- A hub motor's fixed axle lies in a channel on the underside of a wheel carrier. This part closes the channel and keeps the axle from turning.
- Datum: the axle's axis.
- Axle: 16 mm, with flats 14 mm across, level; each flat is 7.7 mm wide. The lower flat stands 0.3 mm proud of the carrier.
- Carrier: aluminium, 32 mm wide along the axle. Its underside is 6.7 mm below the axis, with M5 threads 16 deep, at 16 mm ahead of and behind the axis.
- Load: motor torque of 10 N m at peak. The robot's weight, about 160 N on the wheel 45 mm outside the carrier's middle, presses the axle up into the channel, but levers its inner end against this part.
- Room: free to 22 mm below the axis at full travel.
- Close to the floor, with splashes from mopping. 600 a year.

Torque tries to tilt the flats, and only clamping force resists it. 10 N m on a half flat of 3.87 mm needs 2.6 kN. I tighten the two M5 screws to 4 kN each, 8 kN together, which is three times that. The weight's lever, 160 × 45 = 7.2 N m, is small against 8,000 × 16 = 128 N m.

The axle stands 0.3 mm proud, so the cap bears on the flat and not on the carrier, and bends between its screws. From screw to flat is 12.1 mm: 4,000 × 12.1 = 48 N m. A section of 32 × 6 mm has 192 mm³, so the stress is 252 MPa. S235 would yield; S355 does not.

The rest is a plain laser-cut plate, 32 × 48 mm, as wide as the carrier, with two 5.5 mm holes. Tumbling takes off the burrs, and zinc plating protects it from splashes.

The model, in build123d:

```python
"""Axle cap. The origin is the middle of its underside, 13 mm below the axle's axis; x runs along the axle, and z points up."""

from build123d import *

CLEAR = {3: 3.4, 4: 4.5, 5: 5.5, 6: 6.6, 8: 9}  # ISO 273 medium
CARRIER_T = 32
CAP_T, CAP_L, CAP_SCREW_Y = 6, 48, 16


def pierce(d, places):
    """Round holes in the sketch that is being drawn."""
    with BuildSketch(mode=Mode.PRIVATE) as holes:
        with Locations(*places):
            Circle(d / 2)
    return holes.sketch


with BuildPart() as cap:
    with BuildSketch():
        RectangleRounded(CARRIER_T, CAP_L, 4)
        add(pierce(CLEAR[5], [(0, CAP_SCREW_Y), (0, -CAP_SCREW_Y)]), mode=Mode.SUBTRACT)
    extrude(amount=CAP_T)

result = cap.part
```
